- An operator turns a rotor by hand to an angle shown on a screen, within 5 degrees. This part shows the angle.
- It sits on a spindle's flange hub, 69.9 across, against the back of a shoulder 126 across. That shoulder face is the datum.
- The headstock's wall is 26 behind the datum. A fixed pointer on it will be made to suit the rim.
- Read from the rotor's side, past the shoulder.
- Its zero must be adjustable to the rotor's.
- Spins at up to 1,100 r/min; nothing may reach beyond 145 from the axis.
- 30 a year, in a workshop with oil and dust.

Reading to 5 degrees by eye asks for a large rim. At 254 across, marks each 5 degrees stand 10.8 apart at their outer ends, which is easy to split by eye. There are 72 marks 8 long, with every sixth drawn out to 16 for counting. They are engraved 1 wide and 0.3 deep, so wiping does not remove them, and they lie well outside the 126 shoulder.

Twelve long marks alike would not tell 0 from 30 or 330, so each has its figure, 0 to 330, engraved 8 high and 0.3 deep. The figures stand 2 inside the marks, where 45 is free down to the shoulder, and are upright at the top, where the pointer belongs. Seen from the rotor the spindle runs anticlockwise, so they rise clockwise: the reading grows as the rotor is turned the way it runs. The screen must count its angle in the same sense, which I ask of its programmer.

I turn it from aluminium: about 1.1 kg, a third of the same part in steel, on a spindle that should carry little unbalance. The disc is 8 thick, too thin for a clamping screw, so a hub 92 across runs 12 further back with one radial M6. Slackening it sets the zero. The whole is 20 deep and leaves 6 to the wall.

CAD program (build123d, mm):

```python
"""Dial."""

from build123d import *

X = (1, 0, 0)
Y = (0, 1, 0)
Z = (0, 0, 1)
NX = (-1, 0, 0)
CUT = Mode.SUBTRACT
DIAL_D = 254
DIAL_T = 8
DIAL_HUB = 12
TICKS, TICK_R, TICK_W, TICK_DEEP = ((72, 8), (12, 16)), 124, 1, 0.3  # number and length: one each 5 degrees, a long one each 30
FLANGE_HUB = 70
FIGURE_R, FIGURE_W, FIGURE_H, FIGURE_PITCH = 102, 5, 8, 6.5  # radius to the figures' middle; width, height and pitch of their digits
# Strokes of the digits 0 to 9, between six points: 0 and 1 at the foot, 2 and 3 halfway up, 4 and 5 at the top
STROKES = ("01 15 54 40", "15", "45 53 32 20 01", "45 51 10 23", "42 23 15", "54 42 23 31 10", "54 40 01 13 32", "45 51", "01 15 54 40 23", "01 15 54 42 23")


def on(at, way=Z, x_dir=None):
    """A place whose z points along way."""
    return Plane(origin=at, z_dir=way, x_dir=x_dir or (Y if way in (X, NX) else X)).location


def boss(points, way, d, length, mode=Mode.ADD):
    with Locations(*[on(p, way) for p in points]):
        Cylinder(d / 2, length, align=(Align.CENTER, Align.CENTER, Align.MIN), mode=mode)


def drill(points, way, d, depth):
    boss(points, way, d, depth, CUT)


def turned(profile, mode=Mode.ADD, corner=chamfer):
    """Revolves a closed profile of (diameter, z) about z; a third size breaks that corner."""
    with BuildSketch(Plane.XZ) as half:
        with BuildLine():
            Polyline([(p[0] / 2, p[1]) for p in profile], close=True)
        make_face()
        for d, z, size in (p for p in profile if len(p) == 3 and p[2]):
            corner(half.vertices().sort_by_distance((d / 2, z, 0))[0], size)
    revolve(half.sketch, Axis.Z, mode=mode)


back = -DIAL_T - DIAL_HUB
with BuildPart() as dial:
    turned([(FLANGE_HUB, 0, 1), (DIAL_D, 0, 1), (DIAL_D, -DIAL_T, 0.5), (FLANGE_HUB + 22, -DIAL_T), (FLANGE_HUB + 22, back, 0.5), (FLANGE_HUB, back)])
    drill([(0, 0, back + DIAL_HUB / 2)], X, 6, FLANGE_HUB)
    for count, length in TICKS:
        with BuildSketch() as ticks:
            with PolarLocations(TICK_R - length / 2, count):
                SlotOverall(length, TICK_W)
        extrude(ticks.sketch, -TICK_DEEP, mode=CUT)
    with BuildSketch() as figures:  # one at each long mark, rising clockwise, with their tops outward
        for angle in range(0, 360, 30):
            for k, digit in enumerate(str(angle)):
                middle = (k - (len(str(angle)) - 1) / 2) * FIGURE_PITCH
                for stroke in STROKES[int(digit)].split():
                    (u, v), (p, q) = (((int(n) % 2 - 0.5) * (FIGURE_W - TICK_W), (int(n) // 2 - 1) * (FIGURE_H - TICK_W) / 2) for n in stroke)
                    with Locations(Rot(0, 0, -90 - angle) * Pos(middle + (u + p) / 2, FIGURE_R + (v + q) / 2)):
                        Rectangle(abs(p - u) + TICK_W, abs(q - v) + TICK_W)
    extrude(figures.sketch, -TICK_DEEP, dir=Z, mode=CUT)

result = dial.part
```
